On a magnet tool, the work's beam tilts on a shaft. A rotary cylinder holds the shaft at the front. We need a support for the outboard bearing behind it.

- The bearing sits in a round eye, 88 mm outside, that this part must hold. The eye runs from 142 to 174 mm behind the tool's upright axis.
- The tilt axis lies 130 mm below the underside of the tool's foot plate, from which this part hangs. The foot plate is 144 mm wide and ends at 175 mm.
- A hose clip with a 7 mm long M6 stud screws in from the left, 60 mm above the tilt axis.

The bearing pulls down with up to 4 kN (estimate), and the beam behind must turn freely. Indoors, 60 a year.

The pull is straight down and in line with the weld, so a flat plate on edge to the load is enough. I cut it from 15 mm S355. It grips the 32 mm eye near its middle and leaves room for a weld on both faces.

The plate is 120 mm wide, 12 mm inside the foot plate on each side. The eye's hole is 88.2 mm, so 15.9 mm of steel stays to its left and right. 4,000 / (2 x 15.9 x 15) gives only 8 MPa. Welding room and stiffness decide the width, not strength.

The lower end is rounded almost to a half circle, which leaves an even rim of steel round the eye. The top is straight and meets the foot plate over the full width.

The 15 mm edge also has room for the clip's M6 thread, 10 mm deep.

The model, in build123d:

```python
"""Hanger. The origin lies on the tilt axis, in the plate's back face, 165 mm behind the tool's upright axis; x points right, y up and z to the front."""

from build123d import *

G38 = 16.66  # ISO 228 G3/8
PITCH = {4: 0.7, 5: 0.8, 6: 1, 8: 1.25, 10: 1.5, 12: 1.75, 16: 2, G38: 1.337, 20: 1.5, 22: 1.5, 25: 1.5, 36: 2}
STEM_FOOT_Z = 130
HANGER_W = 120
HANGER_T = 15
TILT_EYE_D = 88
TRUNK_CLIP_Z = 60
X = Vector(1, 0, 0)
Y = Vector(0, 1, 0)
DOWN = (Align.CENTER, Align.CENTER, Align.MAX)


def on(x, y, z, normal):
    """A place on a face, with z along the face's normal."""
    return Location(Plane((x, y, z), x_dir=Y if abs(normal.X) > 0.9 else X, z_dir=normal))


GROUND = Location()


def outline(corners, plane=Plane.XY):
    """A sketch through corners (x, y) or (x, y, radius)."""
    points = [corner[:2] for corner in corners]
    clockwise = sum(a[0] * b[1] - b[0] * a[1] for a, b in zip(points, points[1:] + points[:1])) < 0
    with BuildSketch(plane) as sketch:
        Polygon(*(points[::-1] if clockwise else points), align=None)
        for x, y, radius in (corner for corner in corners if len(corner) == 3):
            fillet(sketch.vertices().sort_by_distance((x, y, 0))[0], radius)
    return sketch.sketch


def half_section(*corners, fillets=()):
    """The half section of a turned piece, through corners (diameter, z) or (diameter, z, chamfer); fillets are (diameter, z, radius)."""
    spots, points = [Vector(corner[0] / 2, corner[1]) for corner in corners], []
    for k, (corner, spot) in enumerate(zip(corners, spots)):
        neighbours = (spots[k - 1], spots[(k + 1) % len(spots)])
        points += [spot + (other - spot).normalized() * corner[2] for other in neighbours] if len(corner) == 3 else [spot]
    return outline([(point.X, point.Y, *[radius for d, z, radius in fillets if point == Vector(d / 2, z)]) for point in points], Plane.XZ)


def holes(d, places, depth=None):
    """Plain holes: through all, or flat-bottomed to a depth under each place."""
    with Locations(*places):
        if depth:
            Cylinder(d / 2, depth, align=DOWN, mode=Mode.SUBTRACT)
        else:
            Hole(d / 2)


def drilled(d, places, depth):
    """Blind holes that end in the drill's point."""
    with BuildPart() as drill:
        revolve(half_section((0, 0), (d, 0), (d, -depth), (0, -depth - 0.3 * d)), Axis.Z)
    with Locations(*places):
        add(drill.part, mode=Mode.SUBTRACT)


def tapped(d, places, depth):
    """Blind threads, drilled three pitches deeper."""
    drilled(round(d - PITCH[d], 1), places, depth + 3 * PITCH[d])
    holes(d, places, depth)


half = HANGER_W / 2
with BuildPart() as piece:
    extrude(outline([(-half, STEM_FOOT_Z), (-half, -half, half - 2), (half, -half, half - 2), (half, STEM_FOOT_Z)]), HANGER_T)
    tapped(6, [on(-half, TRUNK_CLIP_Z, HANGER_T / 2, -X)], 10)
    holes(TILT_EYE_D + 0.2, [GROUND])

result = piece.part
```
